The motor of a vacuum pump hangs from the pump housing by one part, which also carries the hoist point. Positions are (across, up) in mm from the shaft.

- Housing: flat end, 162 mm wide with its side covers, from 86 below the shaft to 114 above. Four M6 threads at (±71, ±58). Two 6 mm dowels at (±67, 77) stand out 8 mm.
- Motor: its face lies 33 mm from the housing. Spigot 80 mm, 3 mm long; four M6 threads on a 100 mm circle, at 45°.
- The motor weighs 14 kg, centred about 120 mm behind its face, and starts with 12 Nm.
- A 50 mm coupling turns inside.
- Lifting plate, on the motor side: two M8 screws at (±42, 83), reaching up to 12 mm past the plate; 450 N upward.
- Runners pass underneath, 86 mm below the shaft.
- Dry room air, no vacuum.
- 3,000 a year, at low cost.

This part keeps two shafts in line while the motor pulls on it with 14 × 9.81 × 0.12 = 16.5 Nm.

At 3,000 a year a pressure die pays. Pores do no harm here, because the part holds neither vacuum nor oil, so A380 is suitable.

The flange is 22 mm deep but hollow toward the housing, with a 4 mm web and a rim of 3 to 4 mm. That keeps the walls even for casting. An 11 mm collar makes up the 33 mm to the motor, and twelve 4 mm ribs brace the web around it.

The motor register is bored to 80 mm and 4 mm deep, so the faces meet before the 3 mm spigot touches bottom. Reamed 6.03 mm holes slide over the housing's dowels and bring the motor back to the same place after service.

Bosses behind the lifting plate give the M8 screws 15 mm of thread. The lower edge ends 85 mm below the shaft, 1 mm clear of the runners.

CAD program (FreeCAD, mm):

```python
"""Motor adaptor.

x is across and y is up, from the shaft. z runs along the shaft from the housing's end face at 0,
so that UP here is toward the housing and DOWN toward the motor.
"""

import FreeCAD as App
import Part
from FreeCAD import Vector
import math

HALF, TOP, BOTTOM, CORNER = 81, 114, -86, 6
FLANGE_LOW = BOTTOM + 1  # clears the runners
ADAPTOR_T, COLLAR_T = 22, 11
ADAPTOR_SCREWS = [(x, y) for x in (-71, 71) for y in (-58, 58)]
ADAPTOR_DOWELS = [(67, 77), (-67, 77)]
LIFT_SCREWS = [(-42, 83), (42, 83)]
DOWEL_FREE = 6.03
DOWEL_IN = 8
SPIGOT = 80
MOTOR_PCD = 100
MOTOR_SCREWS = [(MOTOR_PCD / 2 * math.cos(math.radians(a)), MOTOR_PCD / 2 * math.sin(math.radians(a))) for a in range(45, 360, 90)]
MOTOR_GRIP = 15
DRILL_POINT = 0.182  # of the diameter, at 140 degrees
UP, DOWN = Vector(0, 0, 1), Vector(0, 0, -1)


def on(z, *points):
    return [Vector(x, y, z) for x, y in points]


def drill(at, way, d, depth):
    """A drilled hole with its point, from the face at a point into the part."""
    hole = Part.makeCylinder(d / 2, depth, at, way)
    point = Part.makeCone(d / 2, 0, DRILL_POINT * d, at + way * depth, way)
    return hole.fuse(point)


def slab(x0, x1, y0, y1, r):
    """The corner arcs of a rounded rectangle by its edges."""
    return [
        (x1 - r, y0 + r, r, -90, 0),
        (x1 - r, y1 - r, r, 0, 90),
        (x0 + r, y1 - r, r, 90, 180),
        (x0 + r, y0 + r, r, 180, 270),
    ]


def outline(arcs, z, inset=0):
    """A closed wire of arcs (x, y, radius, from, to) joined by lines, anticlockwise."""
    runs = []
    for x, y, r, a, b in arcs:
        r = r - inset if b > a else r + inset
        runs.append([
            Vector(x + r * math.cos(math.radians(t)), y + r * math.sin(math.radians(t)), z)
            for t in (a, (a + b) / 2, b)
        ])
    edges = []
    for run, following in zip(runs, runs[1:] + runs[:1]):
        edges.append(Part.Arc(*run).toShape())
        edges.append(Part.LineSegment(run[2], following[0]).toShape())
    return Part.Wire(edges)


def drafted(arcs, z, height, draft):
    """A solid that goes down from its outline at z and narrows by the draft."""
    inset = height * math.tan(math.radians(draft))
    return Part.makeLoft([outline(arcs, z), outline(arcs, z - height, inset)], True, True)


def cone(at, d, height, draft, way=UP):
    """A drafted boss or core pin that rises from its root diameter."""
    return Part.makeCone(d / 2, d / 2 - height * math.tan(math.radians(draft)), height, at, way)


def edges_at(part, z):
    return [e for e in part.Edges if abs(e.CenterOfMass.z - z) < 0.01]


def hollow_arcs(web):
    """The arcs of the hollow, which leaves a pad round each housing screw."""
    x, r, pad = HALF - web, 2, 6.5
    right = [(x - r, BOTTOM + web + r, r, -90, 0)]
    for sx, sy in [p for p in ADAPTOR_SCREWS if p[0] > 0]:
        right += [
            (x - r, sy - pad - r, r, 0, 90),
            (sx, sy, pad, 270, 90),
            (x - r, sy + pad + r, r, -90, 0),
        ]
    right.append((x - r, TOP - web - r, r, 0, 90))
    left = [(-cx, cy, cr, 180 - b, 180 - a) for cx, cy, cr, a, b in reversed(right)]
    return right + left


def adaptor_casting():
    web = MOTOR_GRIP - COLLAR_T
    part = drafted(slab(-HALF, HALF, FLANGE_LOW, TOP, CORNER), 0, ADAPTOR_T, 1)
    part = part.makeFillet(1.5, edges_at(part, -ADAPTOR_T))
    part = part.cut(drafted(hollow_arcs(web), 0, ADAPTOR_T - web, 2))
    part = part.makeFillet(1, edges_at(part, web - ADAPTOR_T))

    bosses = [cone(p, 12, ADAPTOR_T - web, 2) for p in on(web - ADAPTOR_T, *ADAPTOR_DOWELS)]
    bosses += [cone(p, 17, 11, 2) for p in on(web - ADAPTOR_T, *LIFT_SCREWS)]
    bosses.append(cone(Vector(0, 0, -ADAPTOR_T), SPIGOT + 9, COLLAR_T, 2, DOWN))
    bosses += [cone(p, 16, COLLAR_T, 2, DOWN) for p in on(-ADAPTOR_T, *MOTOR_SCREWS)]
    rib = drafted(slab(54 - 12, 54 + 12, -2, 2, 1.5), -ADAPTOR_T, COLLAR_T, 2)
    bosses += [rib.rotated(Vector(0, 0, 0), UP, a) for a in range(0, 360, 30)]
    part = part.multiFuse(bosses).removeSplitter()

    pins = [cone(p, 5.5, 7.5, 3) for p in on(-ADAPTOR_T, *ADAPTOR_DOWELS)]
    pins.append(cone(Vector(0, 0, -ADAPTOR_T - COLLAR_T), SPIGOT - 1.5, MOTOR_GRIP + 1, 2))
    return part.cut(pins)


cuts = []
# housing screws
cuts += [drill(p, DOWN, 6.6, ADAPTOR_T) for p in on(0, *ADAPTOR_SCREWS)]
# dowel holes
for p in on(0, *ADAPTOR_DOWELS):
    cuts.append(Part.makeCylinder(DOWEL_FREE / 2, DOWEL_IN + 1, p, DOWN))
    cuts.append(drill(p, DOWN, round(DOWEL_FREE - 0.2, 1), DOWEL_IN + 2))
# motor register
cuts.append(Part.makeCylinder(SPIGOT / 2, 4, Vector(0, 0, -ADAPTOR_T - COLLAR_T)))
# motor screws
cuts += [drill(p, UP, 6.6, MOTOR_GRIP) for p in on(-ADAPTOR_T - COLLAR_T, *MOTOR_SCREWS)]
# lifting plate screws
cuts += [Part.makeCylinder(8 / 2, 18, p) for p in on(-ADAPTOR_T, *LIFT_SCREWS)]

result = adaptor_casting().cut(cuts).removeSplitter()
Part.show(result)
```
